On top of each lifting ram of a small passenger lift, a chain wheel must be held over the rod, and this part joins the two. The 28 mm rod ends in a shoulder with a spigot 17.8 mm across and 7 mm long and an M12 thread down its axis, for a cap screw on a washer 35 mm across and 5 mm thick; the wheel, 130 mm across and 30 mm wide, turns on a 35 mm pin whose axis lies 100 mm above that shoulder, with a chain running down 60 mm before and behind it, and a cover 96 by 136 mm inside drops over everything and is held from above by two M5 screws, 18 mm before and behind the axis. The pin presses down with up to 5.3 kN, the part travels 150 mm with the rod, and two are needed a year.

A fork welded from three plates would need its pin holes lined up after welding. A 60 mm slice of 80 × 180 × 8 rectangular tube in S235 is a closed frame already, and needs only sawing and drilling in a jig.

- **Room:** the inside is 64 × 164 mm. The chain passes 6 mm under the top wall, and the wheel clears the bolt head on the floor by 10 mm.
- **Depth:** at 60 mm the walls stay well inside the two chain runs.
- **Strength:** the floor is weakest at the 18 mm spigot hole. Taken as a simple beam it sees 5,300 × 72 / 4 / 448 = 213 MPa, under the yield of 235. The stiff corners lower this.
- **Holes:** 35.2 mm through both sides for the pin, 18 mm below to centre on the spigot, and 13 mm above to pass the key for the M12 bolt. Two M5 threads in the top take the cover's screws.

The model, in CadQuery:

```python
"""Yoke. z runs along the tube's 60 mm, from front to back, and y points up: the rod's shoulder is at y = -90, the pin's axis at y = 10."""

import cadquery as cq


def box(w, h, wall):
    """A stock hollow section."""
    return {"type": "box", "w": w, "h": h, "wall": wall, "r": 2 * wall}


CLEAR = {3: 3.4, 4: 4.5, 5: 5.5, 6: 6.6, 6.3: 7.5, 8: 9, 10: 11, 12: 13, 16: 17.5}  # clearance holes
BEARING = (35, 72, 17)
SPIGOT_HOLE = 18
YOKE_TUBE, YOKE_LENGTH, YOKE_Z, SHEAVE_Z = box(80, 180, 8), 60, 750, 850
COVER_SCREWS = [(0, 18), (0, -18)]


def sawn(stock, length):
    """A length of stock along z."""
    w, h, wall, r = stock["w"], stock["h"], stock["wall"], stock["r"]
    bore = cq.Workplane("XY").rect(w - 2 * wall, h - 2 * wall).extrude(length).edges("|Z").fillet(r - wall)
    return cq.Workplane("XY").rect(w, h).extrude(length).edges("|Z").fillet(r).cut(bore)


w, h, wall = YOKE_TUBE["w"], YOKE_TUBE["h"], YOKE_TUBE["wall"]
side = cq.Workplane("YZ", origin=(-w / 2, SHEAVE_Z - YOKE_Z - h / 2, YOKE_LENGTH / 2))
bottom = cq.Workplane("XZ", origin=(0, -h / 2, YOKE_LENGTH / 2))
top = cq.Workplane("XZ", origin=(0, h / 2, YOKE_LENGTH / 2))

result = (
    sawn(YOKE_TUBE, YOKE_LENGTH)
    .copyWorkplane(side)
    .circle(BEARING[0] / 2 + 0.1)
    .cutBlind(w)
    .copyWorkplane(bottom)
    .circle(SPIGOT_HOLE / 2)
    .cutBlind(-2 * wall)
    .copyWorkplane(top)
    .circle(CLEAR[12] / 2)  # for the key of the yoke's bolt
    .cutBlind(2 * wall)
    .copyWorkplane(top)
    .pushPoints(COVER_SCREWS)
    .circle(5 / 2)
    .cutBlind(2 * wall)
)
```
